The tub is the chassis of a small four-wheel rover; 100 a year, dry use. Datum: underside, mid-width, midway between axles; x left, y rearward, z up (mm).
- Four drives on the walls' inner faces, x ±93.7. Axles: y ±116, z 21. M4 at (±38, -9), (±22, 35) from each axle. Opposite 36 mm motors almost touch; their 17 mm axles stand 25 (rear) and 30 (front) outside. All enter from above.
- Knock: 162 N, 59 outside the wall.
- Deck underside z 95; M4 at x ±84, y -81.5 and 103.5.
- End covers, 192 wide, symmetrical about y 11, 2.28 thick: outside flat at z 97.3, from 129 out falling 43° to 180, then upright. M4 at x ±84: 114.5 out, mid-slope, z 39.
- Floor, M4: (±56, ±23), (12, 66), (82, 66), (21, -66), (73, -66).
- Boards, underside z 10, M3: x -70.5 and 1.5, y ±44 and ±92; x 0 and ±69, y 140 and 178.
- Left wall, M3: y 0, z 31 and 49.

One sheet can be floor, both walls and every seat for deck and covers, so I cut it by laser from 2.28 mm 5052-H32 and bend it. At 100 a year no press tool pays.

The ends stay open. Ten flanges, 21 mm wide, follow the rim's outline and leave a 150 mm opening for the drives. They are bent before the walls, and each stops 0.75 mm short at either end so that neighbours don't meet. Screws for deck and covers come from outside, where no spanner reaches behind, so the flanges have 5.4 mm holes for M4 clinch nuts. The floor has 4.2 mm holes for pressed-in board standoffs.

An axle can't go straight out past the motor opposite. A 19 mm slot therefore runs from each axle 33 mm toward the middle and 20 mm up. Its start is 38.6 mm from the axle, more than the motor's 36 mm.

The model, in build123d:

```python
"""Tub."""

import math
from build123d import *

PLATE_T = 2.28
CLEAR = {2.5: 2.9, 3: 3.4, 4: 4.5, 5: 5.8}  # clearance holes
CLINCH_HOLE = {3: 4.2, 4: 5.4}
SIDES = (1, -1)
UP = (0, 0, 1)
SUNK = (Align.CENTER, Align.CENTER, Align.MAX)
WHEEL_R, WHEELBASE = 76, 232
AXLE_Y = WHEELBASE / 2
CORNERS = {"front left": (1, -AXLE_Y), "front right": (-1, -AXLE_Y), "rear left": (1, AXLE_Y), "rear right": (-1, AXLE_Y)}
BODY_W, BODY_L, BODY_Y, BELLY_Z, TUB_H = 192, 360, 11, 55, 95
FLANGE_W, FLANGE_GAP, END_TAB_Z = 21, 0.75, 16  # flanges that carry deck and covers
DECK_L = 212
SEAM = 0.5
NOSE_RUN, NOSE_ANGLE, NOSE_FOOT = 51, 43, 2.5  # the tail has the nose's shape
EDGE_SCREW_X, DECK_SCREW_Y, COVER_SCREW_Y, COVER_SCREW_Z = 84, 92.5, 114.5, 39
HALF_W = BODY_W / 2
RIM_Z = BELLY_Z + TUB_H
COVER_TOP = TUB_H + PLATE_T
COVER_KNEE = COVER_TOP - NOSE_RUN * math.tan(math.radians(NOSE_ANGLE))
COVER_LINE = [(-DECK_L / 2 - SEAM, COVER_TOP), (NOSE_RUN - BODY_L / 2, COVER_TOP), (-BODY_L / 2, COVER_KNEE), (-BODY_L / 2, NOSE_FOOT)]
SADDLE_Z, SADDLE_SPAN = 95, 18  # two screws in the left wall
MOUNT_SCREWS = [(-38, -9), (38, -9), (22, 35), (-22, 35)]
SLOT_W, SLOT_RUN, SLOT_RISE = 19, 33, 20  # the axle enters the wall here, clear of the motor opposite
WALL_X = HALF_W - PLATE_T
TRAY_SCREW_X = 56
TRAY_SCREW_Y = 23
BOARD_EDGE = 4
BOARD_POST = 10
DRIVER_SIZE, DRIVER_X, DRIVER_Y, POWER_SIZE, POWER_Y = (80, 56), -34.5, 68, (146, 46), 159  # fuses and plugs lie under the rear cover
DRIVER_HOLES, POWER_HOLES = ([(i * (length / 2 - BOARD_EDGE), j * (width / 2 - BOARD_EDGE)) for i in columns for j in SIDES]
                             for (length, width), columns in ((DRIVER_SIZE, SIDES), (POWER_SIZE, (1, 0, -1))))
PC_CONVERTER = (58, 44, 22)
AUX_CONVERTER = (40, 28, 16)
CONVERTER_X = 47
CONVERTER_Y = 66
EAR_L = 12


def stand(x, y, z, axis=UP, across=None):
    """The place at x, y, z whose z runs along axis."""
    return Location(Plane((x, y, z), x_dir=across, z_dir=axis))


def behind(place, depth):
    """The far side of a wall that is depth thick."""
    return place * Pos(0, 0, -depth) * Rot(180, 0, 0)


def inset(line, depth):
    """The polyline that runs depth to the left of line."""
    points = [Vector(p) for p in line]
    lefts = [Vector(UP).cross(b - a).normalized() for a, b in zip(points, points[1:])]
    moved = [p + (a + b) * (depth / (1 + a.dot(b))) for p, a, b in zip(points, lefts[:1] + lefts, lefts + lefts[-1:])]
    return [(p.X, p.Y) for p in moved]


def folded(line, thickness, plane):
    """Section of a sheet that lies to the left of line."""
    points = [Vector(p) for p in line]
    outs = [(b - a).cross(Vector(UP)).normalized() for a, b in zip(points, points[1:])]
    depths = [0, *(2 * thickness if a.cross(b).Z > 0 else -thickness for a, b in zip(outs, outs[1:])), 0]
    centres = [Vector(inset(line, depth)[k]) for k, depth in enumerate(depths)]
    with BuildSketch(plane) as section:
        with BuildLine():
            for face in (0, thickness):
                radii = [depth - face for depth in depths]
                for k, out in enumerate(outs):
                    Line(centres[k] + out * radii[k], centres[k + 1] + out * radii[k + 1])
                    if k:
                        RadiusArc(centres[k] + outs[k - 1] * radii[k], centres[k] + out * radii[k], -radii[k])
            for k in (0, -1):
                Line(points[k], points[k] - outs[k] * thickness)
        make_face()
    return section.sketch


def drill(places, diameter, depth):
    """Flat-bottomed holes, sunk along -z of each place."""
    with Locations(*places):
        Cylinder(diameter / 2, depth, align=SUNK, mode=Mode.SUBTRACT)


HOUSINGS = [stand(side * WALL_X, y, WHEEL_R, (-side, 0, 0), (0, -side, 0)) for side, y in CORNERS.values()]
TUB = Pos(0, 0, BELLY_Z)
NOSE, TAIL = Pos(0, BODY_Y, BELLY_Z), Pos(0, BODY_Y, BELLY_Z) * Rot(0, 0, 180)
SLOPE = stand(0, (NOSE_RUN - BODY_L) / 2, (COVER_TOP + COVER_KNEE) / 2) * Rot(NOSE_ANGLE, 0, 0)
FACE = stand(0, -BODY_L / 2, 0, (0, -1, 0), (1, 0, 0))
COVER_HOLES = [facet * Pos(side * EDGE_SCREW_X, 0, 0) for facet in (Pos(0, -COVER_SCREW_Y, COVER_TOP), SLOPE, FACE * Pos(0, COVER_SCREW_Z, 0)) for side in SIDES]
DECK_HOLES = [(side * EDGE_SCREW_X, BODY_Y + end * DECK_SCREW_Y) for end in SIDES for side in SIDES]
FLANGE_HOLES = [*(end * hole * Pos(0, 0, -PLATE_T) for end in (NOSE, TAIL) for hole in COVER_HOLES), *(Pos(x, y, RIM_Z) for x, y in DECK_HOLES)]
WALL_HOLES = [behind(housing * Pos(x, y, 0), PLATE_T) for housing in HOUSINGS for x, y in MOUNT_SCREWS]
SADDLE = stand(WALL_X, 0, SADDLE_Z, (-1, 0, 0), UP)
SADDLE_HOLES = [SADDLE * Pos(side * SADDLE_SPAN / 2, 0, 0) for side in SIDES]
DRIVERS = [Pos(DRIVER_X, end * DRIVER_Y, BELLY_Z + BOARD_POST) * Rot(0, 0, angle) for end, angle in ((-1, 180), (1, 0))]
POWER = Pos(0, POWER_Y, BELLY_Z + BOARD_POST)
BOARD_SEATS = [board * Pos(x, y, 0) for board, holes in zip((*DRIVERS, POWER), (DRIVER_HOLES, DRIVER_HOLES, POWER_HOLES)) for x, y in holes]
CONVERTERS = [(CONVERTER_X, CONVERTER_Y, PC_CONVERTER), (CONVERTER_X, -CONVERTER_Y, AUX_CONVERTER)]
EAR_HOLES = [(x + side * (size[0] + EAR_L) / 2, y) for x, y, size in CONVERTERS for side in SIDES]
TRAY_HOLES = [(i * TRAY_SCREW_X, j * TRAY_SCREW_Y) for i in SIDES for j in SIDES]

bend = 2 * PLATE_T
front = inset([(0, COVER_TOP), *COVER_LINE[1:3], (-BODY_L / 2, bend)], PLATE_T + bend)[1:]
rim = [(BODY_Y - y, z) for y, z in reversed(front)] + [(BODY_Y + y, z) for y, z in front]
runs = [(rim[0][0], END_TAB_Z), *rim[1:-1], (rim[-1][0], END_TAB_Z)]
with BuildPart() as tub:
    low = bend + 1
    floor = folded([(-HALF_W, low), (-HALF_W, 0), (HALF_W, 0), (HALF_W, low)], PLATE_T, Plane.XZ.offset(-BODY_Y))
    extrude(floor, front[-1][0], both=True)
    with BuildSketch(Plane.YZ.offset(HALF_W - PLATE_T), Plane.YZ.offset(-HALF_W)):
        Polygon(*rim, align=None)
    extrude(amount=PLATE_T)
    for a, b in zip(runs, runs[1:]):
        a, b = Vector(0, *a), Vector(0, *b)
        across = Plane((a + b) / 2, x_dir=(1, 0, 0), z_dir=b - a)
        for line in ([(HALF_W, -1), (HALF_W, bend), (HALF_W - FLANGE_W, bend)], [(FLANGE_W - HALF_W, bend), (-HALF_W, bend), (-HALF_W, -1)]):
            extrude(folded(line, PLATE_T, across), (b - a).length / 2 - FLANGE_GAP, both=True)
    with BuildSketch(Plane.YZ):
        for end in SIDES:
            axle = (end * AXLE_Y, WHEEL_R - BELLY_Z)
            SlotCenterPoint((axle[0] - end * SLOT_RUN / 2, axle[1] + SLOT_RISE / 2), axle, SLOT_W)
    extrude(amount=HALF_W, both=True, mode=Mode.SUBTRACT)
    drill([TUB.inverse() * hole for hole in FLANGE_HOLES], CLINCH_HOLE[4], PLATE_T)
    drill([TUB.inverse() * hole for hole in WALL_HOLES], CLEAR[4], PLATE_T)
    drill([(seat.position.X, seat.position.Y, PLATE_T) for seat in BOARD_SEATS], CLINCH_HOLE[3], PLATE_T)
    drill([TUB.inverse() * hole for hole in SADDLE_HOLES], CLEAR[3], PLATE_T)
    drill([(x, y, PLATE_T) for x, y in TRAY_HOLES + EAR_HOLES], CLEAR[4], PLATE_T)

result = tub.part
```
